- Eight of these sit in each robot arm, 4,800 a year. Each sets the angle between a casting and a gear reducer.
- Something else already centres the joint: a pilot or a round dowel, 45 to 115 mm away. Four pilots have 0.12 mm of play across their diameter: those of the J3, J2 and J1 carriers, at 45, 55 and 73 mm, and that of the J4 case, at 75 mm.
- Both parts have a reamed 6 H7 hole at least 9 mm deep. One is in cast iron or cast aluminium, the other in steel.
- The distance from the centring feature to the hole may differ by 0.08 mm between the two parts. The joint must still close.
- Angular play should stay within about 2 minutes at the shortest distance.
- The joint's screws carry the torque.
- It must stay in the casting when the reducer is taken off.

A round pin would fight the feature that already centres the joint, because it has only 0.015 mm of room on each side. So half of this pin is relieved. Its head is 5.97 across, with two lands 1 mm wide that stand across the line to the centre. Flanks at 30° cut away the rest. Along that line the head can shift about 0.08 mm in a 6.00 hole before a land's corner touches. Across it, ±0.015 mm at 45 mm is about 1 minute from the pin alone. But the pilot there adds ±0.06 mm, and ±0.075 mm at 45 mm is nearly 6 minutes, so that joint misses the 2 minutes. Even a pin without play would leave more than 4. The other three loose pilots, at 55, 73 and 75 mm, leave 4.7, 3.5 and 3.4 minutes, which is also too much. So each time one of these four reducers has been fitted and its screws are tight, its axis must be set to zero again, with the gauge key in the notches of its two links.

The other half is round, 6.02 across and 8 long, and is pressed into the casting with 0.02 of interference, so it stays there. Both ends have a 0.6 lead. The pin is 16 long, so each half clears the bottom of its 9 mm hole.

It is turned from 42CrMo4, the flanks are milled, and it is then hardened and ground, because the narrow lands must not wear.

The part in OpenSCAD (millimetres):

```openscad
// Diamond pin. Its round half is pressed in with X toward what centres the joint, so that the two lands stand across that line.

$fn = 96;

PIN_D = 6;  // one pin clocks the case of each large reducer, and one its output
PIN_L = 16;

// a pilot or a round dowel centres, so the pin beside it is relieved: it only clocks, and bears 0.08 of error in the distance between them
DIAMOND_LAND = 1;
DIAMOND_PLAY = 0.03;
DIAMOND_PRESS = 0.02;
DIAMOND_FLANK = 30;

DIAMOND_HEAD = PIN_D - DIAMOND_PLAY;
DIAMOND_SHANK = PIN_D + DIAMOND_PRESS;
DIAMOND_LEAD = 0.6;
DIAMOND_WAIST = DIAMOND_LAND + DIAMOND_HEAD * tan(DIAMOND_FLANK);

eps = 0.01;

module shank() {
    rotate_extrude()
        polygon([
            [0, 0],
            [DIAMOND_SHANK / 2 - DIAMOND_LEAD, 0],
            [DIAMOND_SHANK / 2, DIAMOND_LEAD],
            [DIAMOND_SHANK / 2, PIN_L / 2],
            [0, PIN_L / 2]
        ]);
}

module head() {
    rotate_extrude()
        polygon([
            [0, PIN_L / 2 - eps],
            [DIAMOND_HEAD / 2, PIN_L / 2 - eps],
            [DIAMOND_HEAD / 2, PIN_L - DIAMOND_LEAD],
            [DIAMOND_HEAD / 2 - DIAMOND_LEAD, PIN_L],
            [0, PIN_L]
        ]);
}

module diamond() {
    x = DIAMOND_WAIST / 2;
    y = x / tan(DIAMOND_FLANK);
    polygon([[x, 0], [0, y], [-x, 0], [0, -y]]);
}

union() {
    shank();
    intersection() {
        head();
        linear_extrude(PIN_L + 1) diamond();
    }
}
```
